This is the fixed core of a drone's propeller motor: it holds the stator and the shaft's bearings. The motor may stand or hang. Datum: mounting face on the shaft's axis, z toward the propeller.
- Supports: four 6 mm spacers at (±12.5, ±19). M3 screws come through them and reach z = 4.
- Stator: bore 24, from z = 6.5 to 24.5. Its winding, 30 inside and 49 across, starts at z = 4.5.
- Magnet ring: turns outside the stator, from z = 5 up.
- Bearings: two, 8 x 19 x 6, at z = 3.5 to 9.5 and 18.5 to 24.5.
- The shaft's end screw reaches z = −0.7. A recess of 24.3 mm below the face has its floor at z = −1.2.
- A plug, 20 (in y) x 8, passes at x = −19.
- Loads: 105 N along the axis, either way; 3 N m of torque.
- Spray and heat. 400 a year.

Bearings and stator must share one axis, so I turn the base from 6061: first the stem and upper seat, then the pilot and lower seat while a collet holds the stem. It is anodised.

Between the two bearing seats the bore narrows to 17 mm. The shoulders at its ends take the 105 N in either direction. The seats are 18.99 mm for a light press.

The stem is 24.03 mm, which grips the stator. Where the stator surrounds a bearing it is 0.2 mm smaller, because the stator would otherwise squeeze the seat through its 2.4 mm wall. At the lower seat that is only the top 3 mm, but a full-size stem could shrink it there by up to about 0.02 mm, more than the bearing's own press of 0.012 mm. So the stem is 23.8 mm from z = 6.5 to 9.5 too, and tapers out to its full size at 10.5. The 7 mm of grip that is left between the two reliefs still holds over 10 N m.

The flange is 56 mm across and 4 mm thick, which leaves 0.5 mm below the winding and 1 mm below the magnets. Four M3 threads run through it. At 22.7 mm radius, 3 N m loads each by only 33 N. A slot of 20.4 x 8.4 mm lets the plug through, and a 1 mm pilot surrounds the end screw.

The part in build123d (millimetres):

```python
"""Motor base. Here z = 0 lies 12 mm below the mounting face."""

from build123d import *

MOTOR_Z = 12
MOTOR_SCREWS = [(x, y) for x in (-12.5, 12.5) for y in (-19, 19)]
PHASE_X = -19
PHASE_PLUG = (20, 8)
PHASE_PLAY = 0.4
FLANGE_D, FLANGE_TOP, PILOT_D, PILOT_H = 56, 16, 24, 1
STEM_D, STEM_TOP, STEM_BORE, STEM_SEAT_D = 24, 36.5, 17, 27
BEARING = (8, 19, 6)
BEARING_GRIP = 0.012
BEARINGS_Z = (15.5, STEM_TOP - BEARING[2])
STATOR_Z = (18.5, 36.5)


def outline(corners):
    """A flat face from its corners: (x, y), or (x, y, radius) where one is rounded."""
    wire = Wire.make_polygon([(c[0], c[1], 0) for c in corners])
    face = Face(wire)
    for c in corners:
        if len(c) > 2 and c[2]:
            face = face.fillet_2d(c[2], [face.vertices().sort_by_distance((c[0], c[1], 0))[0]])
    return face if face.normal_at().Z > 0 else -face


def spun(profile):
    """The solid that a profile of (radius, height) makes about z."""
    return Solid.revolve(Plane.XZ * outline(profile), 360, Axis.Z)


def phase_slot(play=PHASE_PLAY):
    with BuildSketch() as sketch:
        with Locations((PHASE_X, 0)):
            SlotOverall(PHASE_PLUG[0] + play, PHASE_PLUG[1] + play, rotation=90)
    return sketch.sketch


def motor_base_profile():
    seat, low, high = (BEARING[1] - BEARING_GRIP) / 2, BEARINGS_Z[0] + BEARING[2], BEARINGS_Z[1]
    foot, stem = MOTOR_Z - PILOT_H, (STEM_D + 0.03) / 2
    lead = stem - 0.1  # the stator doesn't press on the bearings' seats
    return [(seat + 0.3, foot), (PILOT_D / 2 - 0.3, foot), (PILOT_D / 2, foot + 0.3), (PILOT_D / 2, MOTOR_Z), (FLANGE_D / 2, MOTOR_Z), (FLANGE_D / 2, FLANGE_TOP - 0.5),
            (FLANGE_D / 2 - 0.5, FLANGE_TOP), (STEM_SEAT_D / 2, FLANGE_TOP), (STEM_SEAT_D / 2, STATOR_Z[0]), (lead, STATOR_Z[0]), (lead, low), (stem, low + 1), (stem, high - 1), (lead, high), (lead, STEM_TOP - 0.5), (lead - 0.5, STEM_TOP),
            (seat + 0.3, STEM_TOP), (seat, STEM_TOP - 0.3), (seat, high), (STEM_BORE / 2, high), (STEM_BORE / 2, low), (seat, low), (seat, foot + 0.3)]


with BuildPart() as base:
    add(spun(motor_base_profile()))
    with Locations(*MOTOR_SCREWS):
        Hole(3 / 2)
    extrude(phase_slot(), FLANGE_TOP, mode=Mode.SUBTRACT)

result = base.part
```
